- Backbone of a left robotic hand. Axes in mm: x toward the thumb, y forward from the wrist, z toward the back.
- Drive plate at y=21.5, (x,z): M3 (-14,18.5), (6,18.5), (-14,7), (6,7); M2 (-34,7); 2 mm dowels (-34,16), (6,12.7).
- Finger faces at (x,y) (21.3,107.2), (0,111), (-23.3,101.6), (-41.8,90.2), z=29, fanned 18, 0, -5, -18°. Each: two M2 ±4.8 across, 3.6 up; dowel 5.3 up; 1.6 mm tendon sheath 6.5, 6.5, 5.8, 5 below and 0.4, 1, 2.6, 4.1 toward the little finger.
- Thumb housing, tilted 20°: dowel (26.3,39.2,15.8); M3 (23.8,77.2,16.3), (24.3,83.3,14.1). Its worm wheel, 22.4 mm across and 5 wide, is centred on (34.1,48.8,16.5).
- Tendon bar: M2 at x=-32.8, -14, 6, y=64, z=19.
- Idler posts, 2.5 mm: (-14,38.3), (6,38.3), z=19.8.
- Boards, M2: (-30.5,76), (4.5,76), z=27; (27.3,26), (27.3,32.5), z=10.5.
- Covers, M2 from below at z=3: (-34,86), (-14,99), (6,102), (-14,76), (6,84), (-34,33.5), (-14,33.5), (6,33.5).
- Motors along y: 13 mm at x=-24, -4, 16, z=12; 14 mm at (-44,13.5).
- Load: 25 N forward per finger, 28 mm below its axis. Each finger's tendon then pulls with 100 N. Two run over the idlers, and their sheaths press the tendon bar rearward with 100 N each at (x,z) (-9.5,22), (10.5,22); the other two cancel out against their screw, in the same bar.
- 30 yearly.

Everything hangs on this piece, so I mill it from one block of 7075-T6 and let the machine set the finger angles.

The motors decide the section. Their undersides lie at z = 5.5, which leaves room for a floor from 3 to 4.5, with seven windows for weight. Between 13 mm motors on 20 mm centres there are 7 mm free. Ribs 2.5 mm wide stand there up to z = 10.5, and thicken to posts of 5.2 mm where a plate, bar or idler needs a screw or pin; that leaves 0.9 mm to the 13 mm motors, and 0.3 at the tendon bar's outermost post.

Each finger gets an upright pad 3.5 mm thick and at least 14 mm wide. A 7 mm hole through its foot leaves 7 mm of width. The load bends a pad most at its two 2.2 mm screw holes, 3.6 mm above the finger's axis: 25 × 31.6 = 790 N mm, on 9.6 × 3.5² / 6 = 19.6 mm³, or 40 MPa.

The tendons bend the tendon bar's post at x = 6 more. It takes 100 × (4.5 + 24.5) / 20 = 145 N, 11.5 mm above the ribs: 1668 N mm, on 5.2 × 5² / 6 = 21.7 mm³, or 77 MPa. 7075-T6 yields at about 500.

Two posts with slanted tops carry the thumb housing. The one under its dowel stands closest to a motor, 0.2 mm from the one at x = 16. The plan's inside corners are 3.1 mm, for a 6 mm cutter. The part is tumbled and anodised.

The model, in CadQuery:

```python
"""Palm frame."""

import cadquery as cq

Y = cq.Vector(0, 1, 0)
Z = cq.Vector(0, 0, 1)
BASE_L = 25
TIP_PITCH_R = 4.5
DIGITS = {  # at, fan, droop, base
    "index": ((29, 131, 29), 18, 0, BASE_L),
    "middle": ((0, 136, 29), 0, 0, BASE_L),
    "ring": ((-25.5, 126.5, 29), -5, 0, BASE_L),
    "little": ((-49.5, 114, 29), -18, 0, BASE_L),
}
FINGERS = ("index", "middle", "ring", "little")
BUSH_FLANGE_T = 0.5
PULLEY_W = 2.2
BASE_SCREWS, BASE_DOWEL = ((-4.8, 3.6), (4.8, 3.6)), (0, 5.3)
PLATE_SCREWS, SHELL_SCREWS = [(-34, 86), (-14, 99), (6, 102), (-14, 76), (6, 84)], [(-34, 33.5), (-14, 33.5), (6, 33.5)]
WRIST_POSTS = [(-14, 7), (6, 7), (-14, 38), (6, 38)]
DRIVE_Y = 21.5
FRAME_Z, FLOOR_Z, RIB_Z, REAR_POST_Z, KNUCKLE_TOP = 3, 4.5, 10.5, 21.5, 36.6
RIBS, RIB_W, POST_W, CORNER_R = {-34: 91, -14: 102, 6: 109}, 2.5, 5.2, 3.1  # x: front end
KNUCKLE_W, KNUCKLE_T, PAD_HOLE_D, PAD_HOLE, LITTLE_PAD_WIDER = 14, 3.5, 7, (0, -13.5), 1
SHEATHS = {"index": (4, (0.4, -6.5)), "middle": (4, (1, -6.5)), "ring": (5, (2.6, -5.8)), "little": (5.5, (4.1, -5))}  # hole_d, hole
FRAME_WINDOWS = [(-24, 42, 13.5, 33), (-4, 42, 13.5, 33), (-22.3, 78, 10.4, 32), (-5, 82, 11.5, 40), (15.5, 42, 12.5, 33), (13.8, 72.5, 11, 19), (15.3, 95, 12, 14)]  # x, y, width, length
FRAME_SCREWS, FRAME_SCREW_SMALL, FRAME_DOWELS = [(-14, 18.5), (6, 18.5)], (-34, 7), [(-34, 16), (6, 12.7)]
BAR_Y = 61.5
BAR_T = 5
BAR_Z = 19
BAR_SCREWS = (-32.8, -14, 6)
COLUMNS = {"middle": -24, "index": -4}
MODULE = 0.5
WHEEL_TEETH = 36
PINION_TEETH = 30
MOTOR_Z = 12
LOCK_Z = MOTOR_Z + MODULE * (WHEEL_TEETH + PINION_TEETH) / 2
CAPSTAN_PITCH_R = 6.5
CAPSTAN_AT = 10.5
CAPSTAN_GROOVE = 1.8
TENDON_Y, TENDON_Z = DRIVE_Y + CAPSTAN_AT + CAPSTAN_GROOVE, LOCK_Z - CAPSTAN_PITCH_R
IDLERS = {name: (COLUMNS[name] + 10, TENDON_Y + TIP_PITCH_R) for name in ("middle", "index")}
IDLER_Z, KEEPER_T, KEEPER_Y = TENDON_Z - PULLEY_W / 2 - 0.05, 0.9, 33.2
IDLER_POST_Z = IDLER_Z - KEEPER_T - 0.15
SWING_X = 33
SWING_DIP = 20
SWING_YAW = 4
WORM_X = (-8.5, 4.2)
END_PLAY = 0.05
HOUSING_Z = (-4, 18.4)
SPINE_Z = (9.5, 14.5)
SPINE_SCREWS_Y = (42, 48.5)
HOUSING_DOWEL = (-7.2, 6.7)
SWING_MOTOR_X = -15.2
SWING_POSTS, SWING_RIB_X = [((22.7, 28.3), (36, 42)), ((20.3, 27.5), (72.5, 86.5))], (22.7, 24.7)  # on the palm's frame: under the dowel, and under the screws
WHEEL_NOTCH_Y, WHEEL_NOTCH_Z = (45.5, 52.5), 8.5  # in the rib beside the worm wheel
STANDOFFS = [(-30.5, 76), (4.5, 76)]
STANDOFF_Z = 27
THUMB_BOARD_SCREWS = [(27.3, 26), (27.3, 32.5)]
PITCH = {1.6: 0.35, 2: 0.4, 2.5: 0.45, 3: 0.5, 4: 0.7, 5.5: 0.5}
SLIP = 0.02
LEAD_IN = 0.3


def shift(x, y, z):
    return cq.Location((x, y, z))


def turn(axis, angle):
    return cq.Location((0, 0, 0), axis, angle)


def root(name):
    at, fan, droop, base = DIGITS[name]
    return shift(*at) * turn((0, 0, 1), 90 - fan) * turn((0, 1, 0), droop) * shift(-base, 0, 0)


def point(place, x, y, z):
    return cq.Vector(*(place * shift(x, y, z)).toTuple()[0])


def way(place, x, y, z):
    return (point(place, x, y, z) - point(place, 0, 0, 0)).normalized()


HOUSING = shift(SWING_X, TENDON_Y, TENDON_Z) * turn((1, 0, 0), -SWING_DIP) * turn((0, 0, 1), -SWING_YAW)


class Bore:
    def __init__(self, at, way, d, depth, kind="drill", through=False, lead=0):
        self.at, self.way, self.d, self.depth = cq.Vector(at), way, d, depth
        self.kind, self.through, self.lead = kind, through, lead


def cut(body, holes):
    """Cuts these holes in the body. A blind tapped or reamed hole has its pilot below it."""
    bores, pilots, leads = [], [], []
    for hole in holes:
        d = hole.d
        bores.append(cq.Solid.makeCylinder(d / 2, hole.depth, hole.at, hole.way))
        if hole.kind == "tap" and not hole.through:
            pilots.append(cq.Solid.makeCylinder((d - PITCH[d]) / 2, hole.depth + 2 * PITCH[d], hole.at, hole.way))
        if hole.kind == "ream" and not hole.through:
            pilots.append(cq.Solid.makeCylinder(d / 2 - 0.1, hole.depth + 0.6, hole.at, hole.way))
        if hole.lead:
            leads.append(cq.Solid.makeCone(d / 2 + hole.lead, d / 2, hole.lead, hole.at, hole.way))
    shape = body.val()
    for tools in (bores, pilots, leads):
        shape = shape.cut(*tools)
    return cq.Workplane(obj=shape.clean())


def prism(corners, bottom, top):
    return cq.Workplane("XY", origin=(0, 0, bottom)).polyline(corners).close().extrude(top - bottom)


def root_holes(face):
    """The holes by which a digit's base is screwed to the wall behind it; they are drilled from its side."""
    back = way(face, -1, 0, 0)
    return [*(Bore(point(face, 0, y, z), back, 2.2, KNUCKLE_T, through=True) for y, z in BASE_SCREWS),
            Bore(point(face, 0, *BASE_DOWEL), back, 2 + SLIP, KNUCKLE_T, "ream", True, LEAD_IN)]


IDLER_SHANK = 2.5
WORM_GAP = (WORM_X[0] - BUSH_FLANGE_T - END_PLAY, WORM_X[1] + BUSH_FLANGE_T + END_PLAY)
SPINE_X = (SWING_MOTOR_X, WORM_GAP[0])
SPINE_SCREWS = [(sum(SPINE_X) / 2, y) for y in SPINE_SCREWS_Y]
IDLER_POST_DEPTH = 6


def knuckle_edge(name, back=0):
    """The two corners of a knuckle pad's face, from the little finger's side."""
    return [point(root(name), -back, y, 0).toTuple()[:2] for y in (KNUCKLE_W / 2 + LITTLE_PAD_WIDER * (name == "little"), -KNUCKLE_W / 2)]


def rectangle(xs, ys):
    return [(xs[0], ys[0]), (xs[1], ys[0]), (xs[1], ys[1]), (xs[0], ys[1])]


def on_rib(x, y0, y1, width=POST_W):
    return rectangle((x - width / 2, x + width / 2), (y0, y1))


def as_milled(polygons, top, circles=()):
    """Their union, from the frame's underside to the top, with the cutter's radius in every inside corner."""
    plan = prism(polygons[0], FRAME_Z, top)
    for corners in polygons[1:]:
        plan = plan.union(prism(corners, FRAME_Z, top))
    if circles:
        plan = plan.union(cq.Workplane("XY", origin=(0, 0, FRAME_Z)).pushPoints(circles).circle(2.5).extrude(top - FRAME_Z))
    face = plan.faces("<Z").val()
    outer = face.outerWire().offset2D(CORNER_R)[0].offset2D(-CORNER_R)[0]
    inner = [wire for hole in face.innerWires() for small in hole.offset2D(-CORNER_R) for wire in small.offset2D(CORNER_R)]
    return cq.Workplane(obj=cq.Solid.extrudeLinear(outer, inner, cq.Vector(0, 0, top - FRAME_Z)))


SWING_POST_TOPS = [HOUSING * shift(0, 0, z) for z in (HOUSING_Z[0], SPINE_Z[0])]
FRAME_TOP_HOLES = [*(Bore((*at, IDLER_POST_Z), -Z, IDLER_SHANK, IDLER_POST_DEPTH + 0.5, "ream") for at in IDLERS.values()),
                   *(Bore((x, BAR_Y + BAR_T / 2, BAR_Z), -Z, 2, 4.8, "tap") for x in BAR_SCREWS),
                   *(Bore((*at, STANDOFF_Z), -Z, 2, 3.8, "tap") for at in STANDOFFS), *(Bore((*at, RIB_Z), -Z, 2, 3.8, "tap") for at in THUMB_BOARD_SCREWS),
                   Bore(point(SWING_POST_TOPS[0], *HOUSING_DOWEL, 0), way(HOUSING, 0, 0, -1), 2 + SLIP, 3.8, "ream", lead=LEAD_IN),
                   *(Bore(point(SWING_POST_TOPS[1], *at, 0), way(HOUSING, 0, 0, -1), 3, 5.8, "tap") for at in SPINE_SCREWS)]
FRAME_BOTTOM_HOLES = [Bore((*at, FRAME_Z), Z, 2, 4.3, "tap") for at in PLATE_SCREWS + SHELL_SCREWS]
FRAME_REAR_HOLES = [*(Bore((x, DRIVE_Y, z), Y, 3, 7.6, "tap") for x, z in WRIST_POSTS[:2]), *(Bore((x, DRIVE_Y, z), Y, 3, 6, "tap") for x, z in FRAME_SCREWS),
                    Bore((FRAME_SCREW_SMALL[0], DRIVE_Y, FRAME_SCREW_SMALL[1]), Y, 2, 5.8, "tap"), *(Bore((x, DRIVE_Y, z), Y, 2 + SLIP, 3.8, "ream", lead=LEAD_IN) for x, z in FRAME_DOWELS)]
FRAME_KNUCKLE_HOLES = [*(hole for name in FINGERS for hole in root_holes(root(name))),
                       *(Bore(point(root(name), 0, *at), way(root(name), -1, 0, 0), d, KNUCKLE_T, through=True)
                         for name in FINGERS for d, at in (SHEATHS[name], (PAD_HOLE_D, PAD_HOLE)))]

front, back = ([corner for name in reversed(FINGERS) for corner in knuckle_edge(name, depth)] for depth in (0, KNUCKLE_T))
((_, dowel_x), (rib_start, dowel_y)), ((_, right), (_, cross)) = SWING_POSTS
left, shelf = min(RIBS) - POST_W / 2, THUMB_BOARD_SCREWS[0][0] + POST_W / 2  # the sensor board stands on the shelf
floor = [(left, DRIVE_Y), (shelf, DRIVE_Y), (shelf, rib_start), (dowel_x, dowel_y), (right, dowel_y + 3), (right, cross), *reversed(front), back[0], (left, 72)]
posts = [(on_rib(min(RIBS), DRIVE_Y, DRIVE_Y + 9), BAR_Z), *((on_rib(x, DRIVE_Y, KEEPER_Y - 0.2), REAR_POST_Z) for x, _ in IDLERS.values()),
         *((on_rib(x, DRIVE_Y, y + 3), IDLER_POST_Z) for x, y in IDLERS.values()),
         *((on_rib(x, BAR_Y, BAR_Y + BAR_T), BAR_Z) for x in (BAR_SCREWS[0] - 0.6, *BAR_SCREWS[1:]))]

part = as_milled([floor], FLOOR_Z)
for x, y, width, length in FRAME_WINDOWS:
    window = cq.Workplane("XY").box(width, length, FLOOR_Z + 1, centered=(True, True, False)).edges("|Z").fillet(4)
    part = part.cut(window.translate((x, y, 0)))
ribs = [*(on_rib(x, DRIVE_Y, y, RIB_W) for x, y in RIBS.items()), on_rib(THUMB_BOARD_SCREWS[0][0], DRIVE_Y + 3, rib_start, RIB_W),
        rectangle(SWING_RIB_X, (rib_start, back[-1][1] + 2)), rectangle((max(RIBS), right), (cross - RIB_W, cross))]
walls = [*ribs, [*back, *reversed(front)], *(plan for plan, _ in posts), *(rectangle(*post) for post in SWING_POSTS)]
part = part.union(as_milled(walls, RIB_Z, PLATE_SCREWS + SHELL_SCREWS + STANDOFFS + THUMB_BOARD_SCREWS))
part = part.cut(prism(rectangle((SWING_RIB_X[0] - 1, SWING_RIB_X[1] + 1), WHEEL_NOTCH_Y), WHEEL_NOTCH_Z, RIB_Z))
for post, top in zip(SWING_POSTS, SWING_POST_TOPS):
    above = cq.Workplane("XY").box(200, 200, 100, centered=(True, True, False)).val().moved(top)
    part = part.union(prism(rectangle(*post), RIB_Z, 2 * RIB_Z).cut(cq.Workplane(obj=above)))
pads = [([*knuckle_edge(name, KNUCKLE_T), *reversed(knuckle_edge(name))], KNUCKLE_TOP) for name in FINGERS]
for plan, top in posts + pads:
    part = part.union(prism(plan, RIB_Z, top))
part = part.union(cq.Workplane("XY", origin=(0, 0, RIB_Z)).pushPoints(STANDOFFS).circle(2.3).extrude(STANDOFF_Z - RIB_Z))
part = cut(part, [*FRAME_TOP_HOLES, *FRAME_BOTTOM_HOLES, *FRAME_REAR_HOLES, *FRAME_KNUCKLE_HOLES])

result = part
```
